- Covers the back of a robot's elbow and moves with the forearm.
- Datum: the elbow axis along x, y back, z up, arm hanging.
- Inside: the elbow drive, a drum of 74 diameter with its mount, fills x = -35 to 37 and belongs to the upper arm. The forearm swings forward by 0 to 150 degrees round it.
- Fixing: the forearm's bracket has a shelf from z = -48 to -40. Its back face, at y = 47, has M3 threads at x = ±7, z = -44.
- A front cover meets this one at y = 22. The common outline is ±50 wide and 50 back at z = -20, ±48 and 57 at -48, and ±37 and 57 at -112, where the forearm's cover begins.
- From behind, the drum should be seen in a clean opening, with no thin edge.
- The public may touch it. 200 a year; moulds are excluded.

The drum stays with the upper arm while this cover turns round it, so the cover needs a large opening at the top. I cut an arch, 77 mm wide, which leaves 1.5 mm beside the drum's mount. Its crown lies at z = -26.

A 2.4 mm wall cut off there would show a raw edge. I leave the cover solid behind the arch, from just above the bracket's shelf, and bevel the opening through that thickness. For each millimetre of depth it widens by 1 mm at the crown and 0.5 at each side, so one looks down a slope toward the drum.

With the solid part alone, the opening would not be safe to touch. At the crown 13 mm would stay open between it and the drum, enough for a finger, and further in the space narrows to 3 mm over the bracket's shelf. As the arm straightens, the drum turns into that space and could draw the finger in. So a floor 2.4 mm thick lies along the underside of the arch. It runs forward from the solid part, about 12 mm at the crown, and ends 3 mm from the drum.

Elsewhere the wall is 2.4 mm, and a 0.6 mm seam separates the cover from the front one. Two bosses of 9.6 diameter reach in to the bracket and hold sunk M3 screws. The cover is printed in ABS, sanded and painted white.

The model, in FreeCAD:

```python
"""Elbow back cover. Its arch is bevelled in toward the drum, and a floor under it keeps fingers out."""

import math

import FreeCAD as App
import Part
from FreeCAD import Vector

ELBOW_AHEAD = 20
CLEAR = 3.4  # ISO 273, medium
SINK = 6.5
X, Y = Vector(1, 0, 0), Vector(0, 1, 0)
ELBOW_D = 72
WALL, SEAM, BOSS_D = 2.4, 0.6, 9.6
UPPER_PAD = 37
ELBOW_SHELF = (-48, -40)
FOREARM_SEAM = -112
ELBOW_ROWS = ((FOREARM_SEAM, 37, -17, 57, 2.2), (-80, 41, -20, 58, 2.4), (-48, 48, -30, 57, 3.8), (-20, 50, -38, 50, 6), (38, 50, -38, 38, 7))
ELBOW_SPLIT = 22
ELBOW_ARCH, ELBOW_BEVEL = (24, -26, 18), (45, 58)  # the arch's corner; its bevel opens from which y to which
DRUM_GAP = 3  # between the floor under the arch and the drum
ELBOW_END = 38  # depth over which the top closes
GRIP = 3
BOLTS = [Vector(x, ELBOW_AHEAD + 27, sum(ELBOW_SHELF) / 2) for x in (-7, 7)]


def outline(y, *corners):
    """A polygon across y; a third number rounds that corner."""
    points = [Vector(c[0], y, c[1]) for c in corners]
    ends = []
    for c, here, before, after in zip(corners, points, points[-1:] + points, points[1:] + points):
        r, a, b = (*c, 0)[2], (before - here).normalize(), (after - here).normalize()
        half = a.getAngle(b) / 2
        back = r / math.tan(half)
        middle = here + (a + b).normalize() * (r / math.sin(half) - r)
        ends.append((here + a * back, middle, here + b * back))
    edges = []
    for (start, middle, end), (following, _, _) in zip(ends, ends[1:] + ends[:1]):
        if (end - start).Length > 1e-6:
            edges.append(Part.Arc(start, middle, end).toShape())
        edges.append(Part.LineSegment(end, following).toShape())
    return Part.Wire(edges)


def mirrored(half):
    """The corners of a symmetric outline from those of its right half, bottom to top."""
    return [*half, *[(-c[0], *c[1:]) for c in reversed(half) if c[0]]]


def spline(points, first, last):
    """A cubic spline through points at the parameters 0, 1, 2..., with these derivatives at its ends."""
    n = len(points) - 1
    factors, slopes = [0], [first]
    for k in range(1, n):
        factors.append(1 / (4 - factors[-1]))
        slopes.append(((points[k + 1] - points[k - 1]) * 3 - slopes[-1]) * factors[-1])
    slopes.append(last)
    for k in range(n - 1, 0, -1):
        slopes[k] = slopes[k] - slopes[k + 1] * factors[k]
    poles = [points[0], points[0] + first * (1 / 3)]
    for k in range(1, n):
        poles.append(points[k] * 2 + slopes[k] * (2 / 3) - points[k + 1] + slopes[k + 1] * (1 / 3))
    poles += [points[n] - last * (1 / 3), points[n]]
    curve = Part.BSplineCurve()
    curve.buildFromPolesMultsKnots(poles, [4] + [1] * (n - 1) + [4], [float(k) for k in range(n + 1)], False, 3)
    return curve.toShape()


def section(z, half, front, back, n):
    """A superellipse across z, as a front and a back curve."""
    edges, mid = [], (front + back) / 2
    for depth in (back - mid, front - mid):
        turns = [k * math.pi / 400 for k in range(401)]
        fine = [Vector(half * math.copysign(abs(math.cos(t)) ** (2 / n), math.cos(t)), mid + depth * (abs(math.sin(t)) ** (2 / n) if 0 < k < 400 else 0), z) for k, t in enumerate(turns)]
        run = [0]
        for a, b in zip(fine, fine[1:]):
            run.append(run[-1] + (b - a).Length)
        points = [fine[0]]
        for k in range(1, 12):
            s = run[-1] * k / 12
            i = max(j for j, length in enumerate(run) if length <= s)
            points.append(fine[i] + (fine[i + 1] - fine[i]) * ((s - run[i]) / (run[i + 1] - run[i])))
        points.append(fine[-1])
        edges.append(spline(points, *[Y * math.copysign(run[-1] / 12, way * depth) for way in (1, -1)]))
    return Part.Wire(edges)


def closed_end(row, depth):
    """Rows that close an end over depth, as a barrel about x."""
    z, half, front, back, n = row
    mid, rows = (front + back) / 2, []
    for f in (0.12, 0.2, 0.3, 0.4, 0.5, 0.6, 0.7, 0.8, 0.87, 0.93, 0.97, 0.99, 1):
        rows.append((z + depth * (1 - math.sqrt(1 - f * f)), half, mid + (front - mid) * f, mid + (back - mid) * f, n))
    return rows


def even(rows):
    """Rows at even steps, on curves that pass through the given ones and never overshoot them."""
    steps = [math.hypot(b[0] - a[0], max(abs(v - u) for u, v in zip(a[1:4], b[1:4]))) for a, b in zip(rows, rows[1:])]
    rates = [[(v - u) / h for u, v in zip(a, b)] for a, b, h in zip(rows, rows[1:], steps)]
    slopes = [rates[0], *([2 * p * q / (p + q) if p * q > 0 else 0 for p, q in zip(a, b)] for a, b in zip(rates, rates[1:])), rates[-1]]
    out, count = [], min(max(round(sum(steps) / 10), 8), 32)
    for i in range(count):
        s, k = i * sum(steps) / (count - 1), 0
        while k < len(steps) - 1 and s > steps[k]:
            s, k = s - steps[k], k + 1
        t, h = s / steps[k], steps[k]
        out.append([(1 + 2 * t) * (1 - t) ** 2 * a + t * (1 - t) ** 2 * h * p + t * t * (3 - 2 * t) * b + t * t * (t - 1) * h * q for a, b, p, q in zip(rows[k], rows[k + 1], slopes[k], slopes[k + 1])])
    return out


def skin(rows, wall=0.0):
    """A smooth solid through rows, closed at the top; with wall, the room inside it."""
    rows = list(rows)
    if wall:
        near = [(rows[max(k - 1, 0)], rows[min(k + 1, len(rows) - 1)]) for k in range(len(rows))]
        rows = [(r[0], *(r[i] + way * wall * math.hypot(1, (b[i] - a[i]) / (b[0] - a[0])) for i, way in ((1, -1), (2, 1), (3, -1))), r[4]) for r, (a, b) in zip(rows, near)]
        rows[0] = (rows[0][0] - 0.2, *rows[0][1:])
    top = (rows[-1][0] - wall, *rows[-1][1:])
    rows = rows[:-1] + closed_end(top, wall - ELBOW_END)[::-1]
    return Part.makeLoft([section(*r) for r in even(rows)], True, False, False, 8)


def elbow_arch(y, grow, wall=0.0):
    """The opening round the drum, from behind; with wall, the outside of a floor that lines it."""
    (half, crown, r), side = ELBOW_ARCH, UPPER_PAD + 1.5 + grow / 2 + wall
    return outline(y, *mirrored([(half + (grow + wall) / 2, crown - grow - wall, r + wall), (side, -11 - (grow + wall) / 2, 30 + wall), (side, 60)]))


deep, rim = ELBOW_BEVEL
low = ELBOW_SHELF[1] + 1
lip = Part.makeBox(120, 90 - deep + WALL, -low, Vector(-60, deep - WALL, low))
# the floor; the arch is cut out of it below
floor = Part.Face(elbow_arch(ELBOW_SPLIT, 0, WALL)).extrude(Y * (deep - ELBOW_SPLIT))
floor = floor.common(Part.makeBox(120, 90, -low, Vector(-60, 0, low)))
lip = lip.fuse(floor).removeSplitter()
# room for the drum with its mount
lip = lip.cut(Part.makeCylinder((ELBOW_D + 2 + 2 * DRUM_GAP) / 2, 120, Vector(-60, 0, 0), X))

# Hollows the cover, and leaves it full where the lip lies
cover = skin(ELBOW_ROWS).cut(skin(ELBOW_ROWS, WALL).cut(lip))
split = ELBOW_SPLIT + SEAM / 2
cover = cover.common(Part.makeBox(1800, 90 - split, 1800, Vector(-900, split, -900)))

# Screw bosses out into the cover's wall, with their sunk holes
reach = 70
room = skin(ELBOW_ROWS, WALL / 2)
bosses = [Part.makeCylinder(BOSS_D / 2, reach, point, Y).common(room) for point in BOLTS]
cover = cover.fuse(bosses).removeSplitter()
for point in BOLTS:
    cover = cover.cut(Part.makeCylinder(CLEAR / 2, GRIP, point, Y))
    cover = cover.cut(Part.makeCylinder(SINK / 2, reach, point + Y * GRIP, Y))

cover = cover.cut(Part.Face(elbow_arch(0, 0)).extrude(Y * deep))
cover = cover.cut(Part.makeLoft([elbow_arch(y, y - deep) for y in (deep, rim)], True, True))

result = cover.removeSplitter()
Part.show(result)
```
